A drone's corner arm folds down by hand about a 12 mm pin and must stop at 50°, before its propellers reach the landing gear. This part turns with the arm, sets that stop, and lets a lock pin hold the arm either spread or folded.

Seen from the flank with the arm spread; x outward from the hinge pin, z up from the arm's axis, in mm:

- hinge pin at (0, -42); it passes through this part, and the groove for its clip starts 6.2 beyond the flange;
- two M6 threads in the arm's flange at (36, -30) and (36, 30);
- on the fixed half, a shoulder screw of 10 mm diameter at (20, 0) and a bore for an 8 mm lock pin at (20, 19);
- the flange stands 0.5 proud of the fixed half, and the shoulder screw's head leaves 9.5 beyond the flange.

The arm's weight makes up to 140 N m about the pin. Outdoor use; 160 a year.

One flat plate can do all three jobs, because stop and lock both lie on arcs about the hinge pin. The shoulder screw runs in a slot 10.2 mm wide at 46.5 mm radius, and the slot's end is the stop at 50°. The lock pin sits at 64 mm radius and finds one of two 8.5 mm eyes, 50° apart.

With the arm at rest, the stop takes at most 140 N m / 46.5 mm = 3.0 kN and the lock pin 2.2 kN. In 6 mm plate these bear with about 50 and 46 MPa, which is light for 7075-T6. About 8 mm of metal stands behind the slot's end and between slot and eyes, and 5.5 mm outside the eyes, where the rim is cut at 74 mm radius.

The stop does not catch an arm that is let go. Falling through 50°, the arm gains about 140 N m x sin 50° = 107 J. Even if arm and stop together gave 2 mm at the shoulder screw, that is 54 kN on average, or 890 MPa in the plate, and the stop breaks. The arm must be held until it rests on the stop, and a label beside the hinge must say so.

The plate fits under the shoulder screw's head with 3.5 mm to spare, and under the hinge pin's clip with 0.2 mm. It is laser-cut, its holes are drilled for position, its corners are rounded to 3 mm for the hands that work beside it, and it is anodised.

The part in CadQuery (millimetres):

```python
"""Corner quadrant, drawn flat: y here is the brief's z, and z here runs through the plate's thickness."""

import math

import cadquery as cq

PIN_D = 12
PIN_Z = -42
CORNER_FOLD = 50  # with all six arms down and their propellers on, every blade keeps 70 from its neighbours, the legs and the skids
QUADRANT_T = 6
QUADRANT_R = 74
QUADRANT_HUB = 12
QUADRANT_TOP = 38
QUADRANT_RUNOUT = 9
QUADRANT_SCREWS = [(36, -30), (36, 30)]
QUADRANT_HOLE = 6.4
STOP_AT, STOP_SCREW, STOP_PLAY = (20, 0), (10, 10, 8, 13), 0.2  # ISO 7379: shoulder and its length, thread and its length
LOCK_AT = (20, 19)
LOCK_EYE = 8.5
FLANGE_X = 42


def about_pin(point, turn=0, reach=0):
    """The point of the arm's half that comes to lie on a point of the fixed half when the arm is folded by turn, moved outward from the pin by reach."""
    x, y = point[0], point[1] - PIN_Z
    angle = math.atan2(y, x) + math.radians(turn)
    radius = math.hypot(x, y) + reach
    return (radius * math.cos(angle), PIN_Z + radius * math.sin(angle))


def quadrant_holes(fold):
    return [((0, PIN_Z), PIN_D + 0.1), *[(p, QUADRANT_HOLE) for p in QUADRANT_SCREWS], *[(about_pin(LOCK_AT, turn), LOCK_EYE) for turn in (0, fold)]]


fold = CORNER_FOLD

pin = (0, PIN_Z)
lock_r = math.dist(pin, LOCK_AT)
rim = [about_pin(LOCK_AT, turn, QUADRANT_R - lock_r) for turn in (0, fold / 2, fold + QUADRANT_RUNOUT)]
sector = cq.Workplane("XY").moveTo(*pin).lineTo(*rim[0]).threePointArc(rim[1], rim[2]).close().extrude(QUADRANT_T)

part = (
    cq.Workplane("XY")
    .box(FLANGE_X + QUADRANT_HUB, QUADRANT_TOP - PIN_Z + QUADRANT_HUB, QUADRANT_T, centered=False)
    .translate((-QUADRANT_HUB, PIN_Z - QUADRANT_HUB, 0))
    .union(sector)
    .edges("|Z")
    .fillet(QUADRANT_T / 2)
)

slot_r = (STOP_SCREW[0] + STOP_PLAY) / 2
outer = [about_pin(STOP_AT, turn, slot_r) for turn in (-1, fold / 2, fold)]
inner = [about_pin(STOP_AT, turn, -slot_r) for turn in (-1, fold / 2, fold)]
slot = (
    cq.Workplane("XY")
    .moveTo(*outer[0])
    .threePointArc(outer[1], outer[2])
    .tangentArcPoint(inner[2], relative=False)
    .threePointArc(inner[1], inner[0])
    .tangentArcPoint(outer[0], relative=False)
    .close()
    .extrude(QUADRANT_T)
)
part = part.cut(slot)

for at, d in quadrant_holes(fold):
    part = part.cut(cq.Workplane("XY").center(*at).circle(d / 2).extrude(QUADRANT_T))

result = part
```
